This is the driven arm of a belt-picking robot, between a shoulder hub and an elbow pin. The datum is the shoulder axis on the hub's face; x runs to the elbow.
- Hub: 64 mm face, 20 mm pilot 3 mm high, eight M6 threads on a 50 mm circle from 0°, a 5 mm dowel on that circle at 22.5°, 5 mm proud.
- Elbow pin at x = 305, put in from the hub's side: flange 44 × 4 mm, 20 mm spigot running on through the arm, six M4 threads on a 35 mm circle from 30°.
- Another part turns 13 mm in front of the hub's face.
- An 8 mm setting pin, centred at x = 62.8, y = 41 on the right arm and y = -41 on the left, must touch the arm's edge.
- A hose clip behind the arm takes an M4 screw at x = 200, y = 12.
- Peak torque 80 N m, so 262 N at the elbow.
- Dry hall; 80 a year, one pattern for left and right.

Strength in the arm's plane is no issue. Just outside the hub it is 76 mm wide and 12 mm thick, and 262 N at 265 mm gives about 6 MPa. The hub's face and the elbow pin's flange set the width instead: a 40 mm radius at the hub and 25 mm at the elbow, joined by straight flanks, one of which rests on the setting pin.

The 12 mm thickness leaves 1 mm to the part in front. M6 heads sink 6 mm and end flush, with 6 mm of metal under them. A head bears on only 44 mm², so 9 kN of preload presses about 200 MPa. That is why I take 7075-T6 rather than a softer alloy.

It is milled from plate. The hub's pilot seat and the elbow's recess and spigot bore are all cut from the back in one set-up, so the 305 mm and the parallel axes come from the machine. The elbow recess is 4 mm deep, to take the pin's flange flush. The dowel hole is 0.02 mm oversize, so the arm slips on by hand.

The model, in CadQuery:

```python
"""Upper arm."""

import math
import cadquery as cq

UPPER_L = 305
LEAD_IN = 0.4  # chamfer on seats, pilots and shaft ends
DOWEL_PLAY = 0.02  # oversize reamer in a piece that is slipped over its dowels by hand
DRILL_POINT = 140
PITCH = {3: 0.5, 4: 0.7, 5: 0.8, 6: 1, 8: 1.25}
TAP_DRILL = {3: 2.5, 4: 3.3, 5: 4.2, 6: 5, 8: 6.8}
CLEARANCE = {3: 3.4, 4: 4.5, 5: 5.5, 6: 6.6, 8: 9}
COUNTERBORE = {3: 6, 4: 8, 5: 9.5, 6: 11}
SUNK_HEAD = {4: (8.96, 2.5)}  # ISO 10642: head, key
FLANGE_PILOT = 20
HUB_PCD, HUB_SCREWS = 50, 8
HUB_DOWEL = 5
ARM_T, ARM_HUB_R, ARM_TIP_R, ARM_SINK = 12, 40, 25, 6
ARM_EYE, ARM_EYE_DEPTH = 6, 3  # small centre hole
ARM_RECESS = 4  # for the hub's pilot and the elbow pin's flange
ELBOW_PCD = 35
ELBOW_SCREWS = 6
ELBOW_RECESS = 44.5
ELBOW_SPIGOT = 20  # bore through the arm, for the elbow pin's spigot
DOWEL_DEPTH = 7
CLIP_REACH = 12
ARM_CLIP_AT = 200
ARM_CLIP_TAP = 8


def polar(radius, angle):
    return radius * math.cos(math.radians(angle)), radius * math.sin(math.radians(angle))


def circle_of(diameter, count, start=0):
    return [polar(diameter / 2, start + 360 * k / count) for k in range(count)]


ARM_LEAN = math.degrees(math.acos((ARM_HUB_R - ARM_TIP_R) / UPPER_L))  # from an arm's middle line to the normal of its flank
HUB_HOLES = circle_of(HUB_PCD, HUB_SCREWS)
ARM_DOWEL = polar(HUB_PCD / 2, 180 / HUB_SCREWS)
ELBOW_HOLES = circle_of(ELBOW_PCD, ELBOW_SCREWS, 180 / ELBOW_SCREWS)
ARM_CLIP_HOLE = ARM_CLIP_AT, CLIP_REACH


def turned(*points):
    """A turned piece, from the (diameter, z) corners of half its section."""
    half = [(d / 2, z) for d, z in points]
    return cq.Workplane("XZ").polyline(half).close().revolve(360, (0, 0, 0), (0, 1, 0))


def point_of(d):
    return d / 2 / math.tan(math.radians(DRILL_POINT / 2))


def drill_depth(thread, depth):
    return depth + 1.6 * PITCH[thread]


def drilled(d, depth):
    return turned((0, 0), (d, 0), (d, -depth), (0, -depth - point_of(d)))


def tapped(thread, depth):
    """A blind thread, with the tap drill running on below it."""
    core, floor = TAP_DRILL[thread], drill_depth(thread, depth)
    return turned((0, 0), (thread, 0), (thread, -depth), (core, -depth), (core, -floor), (0, -floor - point_of(core)))


def seat(d, depth):
    """A flat-bottomed or through bore with a lead-in."""
    return turned((0, 0), (d + 2 * LEAD_IN, 0), (d, -LEAD_IN), (d, -depth), (0, -depth))


def dowel_hole(d, depth):
    return turned((0, 0), (d + 2 * LEAD_IN, 0), (d, -LEAD_IN), (d, -depth), (0, -depth - point_of(d)))


def from_below(cutter, spot, z=0):
    return cutter.rotate((0, 0, 0), (1, 0, 0), 180).translate((spot[0], spot[1], z))


def upper_arm_outline():
    hub_x, hub_y = polar(ARM_HUB_R, ARM_LEAN)
    tip_x, tip_y = polar(ARM_TIP_R, ARM_LEAN)
    tip_x += UPPER_L
    return (
        cq.Workplane("XY")
        .moveTo(hub_x, hub_y)
        .threePointArc((-ARM_HUB_R, 0), (hub_x, -hub_y))
        .lineTo(tip_x, -tip_y)
        .threePointArc((UPPER_L + ARM_TIP_R, 0), (tip_x, tip_y))
        .close()
    )


elbow_holes = [(UPPER_L + x, y) for x, y in ELBOW_HOLES]
arm = (
    upper_arm_outline()
    .extrude(ARM_T)
    .faces("|Z")
    .edges()
    .chamfer(LEAD_IN)
    .faces(">Z")
    .workplane(origin=(0, 0, ARM_T))
    .pushPoints(HUB_HOLES)
    .cboreHole(CLEARANCE[6], COUNTERBORE[6], ARM_SINK)
    .pushPoints(elbow_holes)
    .cskHole(CLEARANCE[4], SUNK_HEAD[4][0], 90)
    .cut(drilled(ARM_EYE, ARM_EYE_DEPTH).translate((0, 0, ARM_T)))
    .cut(from_below(seat(FLANGE_PILOT, ARM_RECESS), (0, 0)))
    .cut(from_below(dowel_hole(HUB_DOWEL + DOWEL_PLAY, DOWEL_DEPTH), ARM_DOWEL))
    .cut(from_below(seat(ELBOW_RECESS, ARM_RECESS), (UPPER_L, 0)))
    .cut(from_below(seat(ELBOW_SPIGOT, ARM_T), (UPPER_L, 0), ARM_RECESS))
    .cut(from_below(tapped(4, ARM_CLIP_TAP), ARM_CLIP_HOLE))
)

result = arm
```
